Spacer wanted between a NEMA 23 stepper and the top plate of a torch lifter on a plasma gantry.

The motor is 57 mm square. Its pilot is 38.1 across and 1.6 high, and its screws are M5, in 5.3 mm holes on a 47.14 mm square. The shaft, 6.35 mm thick, ends 20.6 mm below the motor's face. The top plate has M5 threads on the same square, 10 mm deep, and a 22 mm hole in the middle.

Heights from the top plate's upper face: the shaft coupling, 19 across, ends at −2. Its 6.35 mm bore goes down to −15, where it steps to a smaller one. The shaft must not touch that step, but should sit at least 10 mm deep in the coupling. The motor's screws are 20 mm long, under a 5 mm motor flange.

Torque is 1 N m, and the motor weighs 1.1 kg. Spatter and mist reach the outside. One on each gantry, 500 a year.

Set straight on the top plate, the motor would stand on its 1.6 mm pilot, which can't enter the 22 mm hole, and its shaft would end at −19, well past the step in the coupling at −15. The spacer takes the pilot in, so it has to lift the motor's face by more than 5.6 mm. At 7 mm the shaft ends at −13.6: 1.4 mm clear of the step and 11.6 mm deep in the coupling. The 20 mm screws still reach 8 mm into the top plate.

It is a 59 mm square, 1 mm larger than the motor on each side, milled from 6061 plate. The corners are rounded to 4 mm.

The bore goes right through at 38.15 mm, so the motor's pilot seats in it with 0.05 mm of play, and a small lead-in helps it enter. Four 5.5 mm holes pass the M5 screws. Their 0.25 mm of clearance all round is more than the 0.15 mm in the motor's own holes, so motor and spacer can shift together by 0.15 mm to settle on the lead screw's axis before they are tightened. The coupling takes up what remains.

The model, in CadQuery:

```python
"""Motor flange."""

import cadquery as cq

NEMA = 57
NEMA_HOLES = 47.14
NEMA_PILOT = 38.1
NEMA_SCREWS = [(a * NEMA_HOLES / 2, b * NEMA_HOLES / 2) for a in (-1, 1) for b in (-1, 1)]
PILOT_SEAT = NEMA_PILOT + 0.05
MOTOR_FLANGE_T = 7
CLEAR = {3: 3.4, 4: 4.5, 5: 5.5, 6: 6.6, 8: 9}
LEAD_IN = 0.5

flange_plate = (
    cq.Workplane("XY")
    .box(NEMA + 2, NEMA + 2, MOTOR_FLANGE_T, centered=(True, True, False))
    .edges("|Z")
    .fillet(4)
    .faces(">Z")
    .workplane(origin=(0, 0, MOTOR_FLANGE_T))
    .cskHole(PILOT_SEAT, PILOT_SEAT + 2 * LEAD_IN, 90)
    .faces(">Z")
    .workplane(origin=(0, 0, MOTOR_FLANGE_T))
    .pushPoints(NEMA_SCREWS)
    .hole(CLEAR[5])
)

result = flange_plate
```
